Four quadcopter arms, each 16 mm wide, meet at the frame's centre along the diagonals, and this part presses them down onto a plate below. M3 screws come up through each arm at 21.6 and 42 mm from the centre and pull with 1,670 N apiece; circuit boards sit close above the inner four, so no spanner reaches those. M2 screws for a smaller board pass on a 20 mm square.

Posts 5 mm across stand at (±12.3, -31) and (±15.2, 31), y toward the tail. Leads need a passage 16 mm wide on the centreline, from 11 mm out, at front and back. Full thrust bends the part with 1.9 N·m across y = 0. The frame flies outdoors and crashes often; 10,000 a year.

Only the arms need covering, so the plate is an X with arms 16 mm wide, routed from 2 mm carbon-epoxy sheet. Phenolic laminate is for fit checks only. Fillets of 12 mm in the side crotches widen the middle to 32.6 mm: 1,900 / (32.6 × 2² / 6) = 87 MPa against 500 MPa.

Laminate this thin holds no M3 thread. The eight screw places are therefore 4.2 mm seats for pressed-in broaching nuts, which need no spanner. The seats' edges stay sharp so that the nut bodies, 5.56 mm across, bear fully. They still press at 1,670 / 10.4 = 160 MPa, which a pull test should confirm.

Each ear is hollowed beside its post. At the aft posts that widens the gap from 0.7 to 2 mm. Rounded bays from 11 mm out let the leads through.

The part in FreeCAD (millimetres):

```python
"""Clamp plate."""

import math
import FreeCAD as App
import Part
from FreeCAD import Vector

PLATE_T = 2
M2_CLEAR = 2.2
NUT_SEAT_D = 4.2
STACK = 30.5  # standard 30.5 x 30.5 M3 board stack
SMALL_STACK = 20  # standard 20 x 20 M2 board stack
EAR_REACH = 42  # centre to the outer arm screw
ARM_ANGLE = 45
EAR = EAR_REACH * math.cos(math.radians(ARM_ANGLE))
ARM_W = 16
CLAMP_CROTCH_R = 12
SCALLOP, SCALLOP_R, SCALLOP_BLEND_R = (14.2, 34.3), 8, 6  # each ear is hollowed beside its post
BAY_Y, BAY_W, BAY_R = 11, 16, 4  # room for leads ahead of and behind the stack, in the arm roots too


def both_sides(*points):
    return [(side * x, y) for x, y in points for side in (1, -1)]


def upright_edges(shape):
    return [e for e in shape.Edges if e.BoundBox.ZLength > PLATE_T / 2]


def arm(angle):
    """A round-ended bar through the centre, turned by angle."""
    r = ARM_W / 2
    a, b = Vector(-EAR_REACH, -r, 0), Vector(EAR_REACH, -r, 0)
    c, d = Vector(EAR_REACH, r, 0), Vector(-EAR_REACH, r, 0)
    outline = Part.Wire([
        Part.LineSegment(a, b).toShape(),
        Part.Arc(b, Vector(EAR_REACH + r, 0, 0), c).toShape(),
        Part.LineSegment(c, d).toShape(),
        Part.Arc(d, Vector(-EAR_REACH - r, 0, 0), a).toShape(),
    ])
    bar = Part.Face(outline).extrude(Vector(0, 0, PLATE_T))
    return bar.rotated(Vector(0, 0, 0), Vector(0, 0, 1), angle)


def lead_bay(turn):
    """The bay for leads, which opens toward +y before it is turned."""
    bay = Part.makeBox(BAY_W, BAY_W, PLATE_T, Vector(-BAY_W / 2, BAY_Y, 0))
    bay = bay.makeFillet(BAY_R, upright_edges(bay))
    return bay.rotated(Vector(0, 0, 0), Vector(0, 0, 1), turn)


def cylinders(points, radius):
    return [Part.makeCylinder(radius, PLATE_T, Vector(x, y, 0)) for x, y in points]


EARS = both_sides((EAR, -EAR), (EAR, EAR))
STUDS = both_sides((STACK / 2, -STACK / 2), (STACK / 2, STACK / 2))
SMALL_STUDS = both_sides((SMALL_STACK / 2, -SMALL_STACK / 2), (SMALL_STACK / 2, SMALL_STACK / 2))

plate = arm(ARM_ANGLE).fuse(arm(-ARM_ANGLE)).removeSplitter()
crotches = [e for e in upright_edges(plate) if abs(e.CenterOfMass.y) < 1]
plate = plate.makeFillet(CLAMP_CROTCH_R, crotches)

sx, sy = SCALLOP
plate = plate.cut(cylinders(both_sides((sx, -sy), (sx, sy)), SCALLOP_R))
# the corners where the scallops meet the arm sides
corners = [
    e for e in upright_edges(plate)
    if abs(math.hypot(abs(e.CenterOfMass.x) - sx, abs(e.CenterOfMass.y) - sy) - SCALLOP_R) < 0.001
]
plate = plate.makeFillet(SCALLOP_BLEND_R, corners)

plate = plate.cut([lead_bay(turn) for turn in (0, 180)])
plate = plate.cut(cylinders(EARS + STUDS, NUT_SEAT_D / 2))
plate = plate.cut(cylinders(SMALL_STUDS, M2_CLEAR / 2))

result = plate
Part.show(result)
```
